A seal is wanted between a switch box and its hinged door, against dust and dripping water indoors and rain outdoors. It is glued to the door's flat inner face, within a skirt that measures 229.8 x 425 mm inside and meets the face in a bend of 3 mm inside radius, and the shut door stops 4 mm in front of the box's rim. The rim is centred in the skirt and measures 224 x 419 mm outside; it is a bare 1.5 mm sheet edge on three sides and a lip 7 mm wide on the hinge side, and near the top the side walls are doubled outward by another 1.5 mm. At 216 mm above the box's bottom, a steel foot 2.5 mm thick and 9 wide lies under the seal on the latch side; the finger that rises from it hooks back over the seal, 45 mm above the door's face, and at 285 mm the door's catch reaches over it too, 10 mm above the face; 3,000 a year.

A thin sheet edge seals well if it can sink into something soft, so the gasket is closed-cell EPDM sponge: it takes up an uneven rim and soaks up no water. It is 6 mm thick and squeezed to 4, by a third.

It is cut as one closed ring with a steel-rule die. Strips would be cheaper in material but leave four joints, each a possible leak.

Outside, the ring measures 227.8 x 423 mm and lies 1 mm inside the skirt, so it need not be forced into place, but on the latch side it has to be tucked under the catch and the finger by hand. Its outer 2 mm ride up the skirt's bend, by 0.8 mm at the edge, which the soft sponge takes up; the 224 x 419 mm rim presses where the face is flat. Only the doubled side walls near the top reach over the bend, by 1.6 mm, and squeeze the sponge there to 3.5 mm instead of 4. The strip is 14 mm wide. On the hinge side it covers the whole 7 mm lip, with 5.1 mm over on the inside and 1.9 outside. Near the top it still reaches 0.4 mm past the doubled side walls.

The steel foot makes a step under the latch side. The sponge has to mould itself over it, and a leak test should look there first.

CAD program (build123d, mm):

```python
"""Door gasket. The origin is the ring's centre, 209.5 mm above the box's bottom; y points up and z toward the door, whose inner face is at z = 6."""

from build123d import *

WIDTH = 224
SHEET = 1.5
PIN_OUT = 4.5
KNUCKLE_R = 1.6
DOOR_W, DOOR_H = WIDTH + 2 * (PIN_OUT - KNUCKLE_R + SHEET), 428
GASKET_W = 14
GASKET_T = 6
CUT = Mode.SUBTRACT


def outline(points, r=0):
    """A polygon with rounded corners, run counterclockwise."""
    points = [Vector(p) for p in points]
    if sum(a.cross(b).Z for a, b in zip(points, points[1:] + points[:1])) < 0:
        points.reverse()
    face = Face(Wire.make_polygon(points))
    return face.fillet_2d(r, face.vertices()) if r else face


def rect(x0, x1, y0, y1, r=0):
    return outline([(x0, y0), (x1, y0), (x1, y1), (x0, y1)], r)


def pad(face, z0, z1, draft=0, mode=Mode.ADD):
    """Extrudes a face from z0 to z1, narrowing by the draft."""
    face = face.moved(Pos(0, 0, z0))
    return extrude(face if z1 > z0 else -face, abs(z1 - z0), taper=draft, mode=mode)


w, h = DOOR_W / 2 - SHEET - 1, DOOR_H / 2 - SHEET - 1
with BuildPart() as p:  # EPDM sponge, squeezed by a third
    pad(rect(-w, w, -h, h, 4), 0, GASKET_T)
    pad(rect(GASKET_W - w, w - GASKET_W, GASKET_W - h, h - GASKET_W, 1), 0, GASKET_T, mode=CUT)

result = p.part
```
